- Needed: 8 a year, for a drone with four upright lift motors, one at each end of two carbon rails.
- The part holds one motor on the rail's end, with its shaft upright.
- Datum: the point where the motor's axis meets the rail's axis. The rail is 12 mm outside, 10 mm inside, and ends 18 mm from the motor's axis. A level 3 mm hole is drilled across it, 31 mm from the motor's axis.
- The motor's flat base, 27 mm across, sits 8.5 mm above the datum. It has four M3 threads, 5 mm deep: one pair 16 mm apart, the other 19 mm, on lines at right angles, each 45° from the rail.
- The shaft's end, with a circlip 5.6 mm across, turns just inside the base and must not rub.
- Loads: 7 N upward, 0.16 N m about the motor's axis, steady vibration.
- Outdoors; moisture may collect in the rail. Motor and mount must come off with hand tools.

The motor needs a flat seat and screws from below, so the mount is an upturned pot, 31 mm across, with a 3 mm top and 1.6 mm walls. An M3 x 8 screw with its washer then reaches 4.5 mm into the 5 mm threads, and the heads lie inside the pot. An 8 mm hole in the middle keeps the top clear of the shaft and circlip.

The rail enters 21 mm deep, up to a stop at 18 mm. A 17 mm collar with a slit below and an M3 screw grips it. At the collar's mouth the motor's pull makes only 7 N x 39 mm = 0.27 N m. Vibration could still turn a collar that holds by friction alone, so a 3 mm cross pin keeps the shaft upright. A 6 mm hole from the rail's stop into the pot lets water out; the slit runs on through the stop and drains the last 2 mm, below the hole's edge.

Sintered PA12 needs no tooling for eight pieces. It is printed with the motor's seat down, which brings that face out flat.

The model, in FreeCAD:

```python
"""Lift motor mount."""

import math
import FreeCAD as App
import Part
from FreeCAD import Vector

TUBE = 12
PLAY, LEAD_IN = 0.2, 0.5  # the play in the clamp is on the diameter; the lead-in is on the radius
COLLAR, SLIT = 17, 2.5  # an M3 screw and a trapped lock nut draw the collar on its tube, half a turn past snug; the slit stays open, also on a bore that is printed large
CROSS_PIN = 3
CROSS_PIN_LENGTH = 18
PINCH, EAR, HEAD_SEAT, NUT_SEAT, NUT_TRAP = 8.5, 9, 6, 5, 3
M3_CLEAR = 3.4
M3_NUT_FLATS = 5.7
WASHER_SEAT = 7.6
MOUNT_D, MOUNT_WALL, PLATE = 31, 1.6, 3
MOUNT_STOP, MOUNT_END = 18, 39  # from the motor's axis to the rail's end and to the socket's mouth
MOTOR_HOLES = [(8, 45), (9.5, 135), (8, 225), (9.5, 315)]  # radius and angle: M3 pairs 16 and 19 apart

X, Y, Z = Vector(1, 0, 0), Vector(0, 1, 0), Vector(0, 0, 1)


def pin(axis, diameter, start, end, at=Vector(0, 0, 0)):
    return Part.makeCylinder(diameter / 2, end - start, at + axis * start, axis)


def prism(points, direction):
    return Part.Face(Part.makePolygon(points + points[:1])).extrude(direction)


def bore(diameter, floor, mouth, play):
    """A seat for a tube along x, with its play and a lead-in at its open end."""
    r = (diameter + play) / 2
    seat = pin(X, 2 * r, floor, mouth - LEAD_IN)
    return seat.fuse(Part.makeCone(r, r + LEAD_IN, LEAD_IN, X * (mouth - LEAD_IN), X))


def ear(screw):
    """The ear hangs from the tube's axis and is round about the screw, which lies along y."""
    y = -NUT_SEAT - NUT_TRAP
    left, right = screw.x - EAR / 2, screw.x + EAR / 2
    a, b = Vector(left, y, 0), Vector(left, y, screw.z)
    c, d = Vector(right, y, screw.z), Vector(right, y, 0)
    low = Vector(screw.x, y, screw.z - EAR / 2)
    outline = Part.Wire([
        Part.LineSegment(a, b).toShape(),
        Part.Arc(b, low, c).toShape(),
        Part.LineSegment(c, d).toShape(),
        Part.LineSegment(d, a).toShape(),
    ])
    return Part.Face(outline).extrude(Y * (NUT_SEAT + NUT_TRAP + HEAD_SEAT))


def pinch(clamp, screw, start, end):
    """The slit, the screw's hole, the washer's spot face, the nut's trap and the cross pin's hole."""
    depth = PINCH + EAR
    slit = Part.makeBox(end - start, SLIT, depth, Vector(start, -SLIT / 2, -depth))
    corner = M3_NUT_FLATS / 2 / math.cos(math.radians(30))
    nut = []
    for i in range(6):
        a = math.radians(60 * i)
        nut.append(Vector(screw.x + corner * math.cos(a), -COLLAR / 2, screw.z + corner * math.sin(a)))
    return [
        slit,
        pin(Y, M3_CLEAR, -NUT_SEAT, HEAD_SEAT, screw),
        pin(Y, WASHER_SEAT, HEAD_SEAT, COLLAR / 2, screw),
        prism(nut, Y * (COLLAR / 2 - NUT_SEAT)),
        # the cross pin goes through the tube's axis, beside the screw and parallel to it
        pin(Y, CROSS_PIN, -CROSS_PIN_LENGTH / 2, CROSS_PIN_LENGTH / 2, clamp),
    ]


def motor_holes():
    return [Vector(r * math.cos(math.radians(a)), r * math.sin(math.radians(a)), 0) for r, a in MOTOR_HOLES]


MOUNT_CLAMP = Vector(MOUNT_END - 8, 0, 0)
MOUNT_SCREW = MOUNT_CLAMP - Z * PINCH
COLLAR_START = MOUNT_CLAMP.x - 20

top = COLLAR / 2
mount = pin(Z, MOUNT_D, -top, top)
mount = mount.cut(prism([
    Vector(-MOUNT_D / 2, -MOUNT_D, 1),
    Vector(-MOUNT_D / 2, -MOUNT_D, -top),
    Vector(MOUNT_D / 2 - 3, -MOUNT_D, -top),
], Y * (2 * MOUNT_D)))
mount = mount.fuse(pin(X, COLLAR, COLLAR_START, MOUNT_END)).removeSplitter()
mount = mount.fuse(ear(MOUNT_SCREW)).removeSplitter()

cuts = [
    pin(Z, MOUNT_D - 2 * MOUNT_WALL, -top - 1, top - PLATE),
    bore(TUBE, MOUNT_STOP, MOUNT_END, PLAY),
    pin(X, 6, 0, MOUNT_STOP),  # drains the rail
]
cuts += pinch(MOUNT_CLAMP, MOUNT_SCREW, COLLAR_START, MOUNT_END)
cuts.append(pin(Z, 8, 0, top))  # clears the shaft's circlip
for at in motor_holes():
    cuts.append(pin(Z, M3_CLEAR, 0, top, at))
for tool in cuts:
    mount = mount.cut(tool)

result = mount.removeSplitter()
Part.show(result)
```
